- A driven wheel's fixed axle lies in an upward-open slot in an aluminium carrier. This piece closes the slot and clamps the axle.
- Datum: middle of the carrier, x along the axle, mm.
- The axle is 16 in diameter, and its crown stands 0.5 above the carrier's saddle. Flats in the slot take the motor's torque.
- The saddle is 35 long and 54 wide between walls. It has M6 threads at (±9, ±13.5), for screws tightened to 5 N m.
- The turning hub begins at x 21.5.
- The wheel pushes the axle upward with up to 600 N, 44 outboard of the middle.
- Indoors, with damp from floor cleaning.
- 4,000 a year.

The clamp force governs this piece, more than the wheel load. An M6 at 5 N m pulls with about 4.2 kN, so four press 16.7 kN onto the axle's crown. The piece spans the axle like a beam between screw rows 27 apart.

At its middle, 37 wide and 10 thick, the stress is 8,333 × 13.5 / 617 = 182 MPa. S355 stands that at half its yield; 8 mm plate would reach 285 MPa.

The wheel's 600 N at 44 mm adds about 600 × 44 / 18 + 300 = 1,770 N to one pair of screws, well under the 8.3 kN with which they clamp.

A plain rectangle of 37 × 48 fits the saddle and stays 3 clear of the hub. It is laser-cut, its four 6.6 holes are drilled, and it is zinc plated.

The part in CadQuery (millimetres):

```python
"""Axle cap. It spans the axle; four M6 at 5 N m bend it to half its yield."""

import cadquery as cq

CLEAR = {3: 3.4, 4: 4.5, 5: 5.5, 6: 6.6}
AXLE_CAP = (37, 48, 10)
AXLE_CAP_SCREWS = (18, 27)


result = (
    cq.Workplane("XY")
    .box(*AXLE_CAP, centered=(True, True, False))
    .edges("|Z")
    .fillet(5)
    .faces(">Z")
    .workplane(origin=(0, 0, 0))
    .rarray(*AXLE_CAP_SCREWS, 2, 2)
    .hole(CLEAR[6])
)
```
